- At the top of a drop-out fuse cutout, this part stops the closing fuse holder and carries the rod that guides it.
- Datum: the bolt axis at the underside of the insulator's upper lug; front is toward the holder. The lug is 30 mm wide, ends 26 mm in front, and has an 8.4 mm hole at the datum and a 6.3 mm hole 16 mm in front.
- The shut holder's bumper, 8 mm wide, has its face 74 mm in front, 53 to 61 mm below. It must be stopped after 1 mm more travel.
- The guide is a 6 mm rod. Its crossbar, straight for 26 mm, lies behind the stop, 66 mm in front and 54 mm below.
- A contact strip above slopes down at 32° from 29 mm in front, and needs 5.5 mm of free movement.
- Load: 150 N on the bumper, toward the insulator.
- Open air, salt, -40 to +40 °C. 20,000 a year.

One bent strip can reach from the lug to the bumper, so this is a progressive-die stamping in 4 mm S355, galvanised after the guide rod is welded on.

- **Foot:** it lies flat under the lug and uses both of the lug's holes. Two fixings keep the stop and the guide in line with the lug.
- **Slope:** 43° downward, steeper than the contact strip's 32°, so the gap between them widens toward the front.
- **Stop:** the last 18 mm turns straight down. Its front face stands 73 mm from the bolt, which gives the bumper its 1 mm.
- **Strength:** 150 N at 55 mm below the foot's middle is 8.3 N m. The weakest section is at the 6.3 mm hole, where 19.7 × 4 mm sees about 157 MPa, under half of yield.
- **Width:** 26 mm matches the straight part of the rod's crossbar, so the weld can run the full width.
- **Small hole:** the part hangs by a 4 mm hole in the slope while in the zinc bath.

CAD program (OpenSCAD, mm):

```openscad
// Hook support.

$fn = 96;

CORNER_R = 3;
RIVET_X = -16;
RIVET_HOLE = 6.3;
SUPPORT_T = 4;
SUPPORT_W = 26;
SUPPORT_R = 6;
SUPPORT_KNEE = -27;
SUPPORT_SLOPE = 43;
SUPPORT_X = -71;
SUPPORT_H = 61;
DIP_HOLE = 4;  // the support hangs by this hole in the zinc bath
DIP_AT = 30;   // from its knee
TAIL = 14;
BOLT_HOLE = 8.4;

eps = 0.1;

// The area under the strip's centre line, closed well beyond the strip's ends.
module under_path() {
    beyond = 4 * (SUPPORT_R + SUPPORT_T);
    polygon([
        [TAIL + beyond, -SUPPORT_T / 2],
        [SUPPORT_KNEE, -SUPPORT_T / 2],
        [SUPPORT_X, (SUPPORT_X - SUPPORT_KNEE) * tan(SUPPORT_SLOPE) - SUPPORT_T / 2],
        [SUPPORT_X, -SUPPORT_H - beyond],
        [TAIL + beyond, -SUPPORT_H - beyond]
    ]);
}

// Side view of the bent strip, x along and y up.
module strip_profile() {
    mid_r = SUPPORT_R + SUPPORT_T / 2;
    intersection() {
        difference() {
            offset(r = SUPPORT_R + SUPPORT_T) offset(delta = -mid_r) under_path();
            offset(r = SUPPORT_R) offset(delta = -mid_r) under_path();
        }
        translate([SUPPORT_X - SUPPORT_T, -SUPPORT_H])
            square([TAIL - SUPPORT_X + SUPPORT_T, SUPPORT_H + SUPPORT_T]);
    }
}

// Waste outside a rounded corner; the sharp corner is at the origin.
module corner_waste(r) {
    linear_extrude(SUPPORT_T + 2 * eps)
        difference() {
            translate([-r, -r]) square(r + eps);
            translate([-r, -r]) circle(r);
        }
}

// A strip bent along a path, with the corners of its ends rounded.
module bent() {
    difference() {
        rotate([90, 0, 0])
            linear_extrude(SUPPORT_W, center = true)
                strip_profile();
        for (side = [0, 1])
            mirror([0, side, 0]) {
                translate([TAIL, SUPPORT_W / 2, -SUPPORT_T - eps])
                    corner_waste(CORNER_R);
                translate([SUPPORT_X - SUPPORT_T / 2 - eps, SUPPORT_W / 2, -SUPPORT_H])
                    rotate([0, 90, 0])
                        corner_waste(CORNER_R);
            }
    }
}

// A hole through the strip, centred in its thickness.
module hole(d) {
    cylinder(h = SUPPORT_T + 2 * eps, d = d, center = true);
}

difference() {
    bent();
    translate([0, 0, -SUPPORT_T / 2])
        hole(BOLT_HOLE);
    translate([RIVET_X, 0, -SUPPORT_T / 2])
        hole(RIVET_HOLE);
    translate([SUPPORT_KNEE, 0, -SUPPORT_T / 2])
        rotate([0, -SUPPORT_SLOPE, 0])
            translate([-DIP_AT, 0, 0])
                hole(DIP_HOLE);
}
```
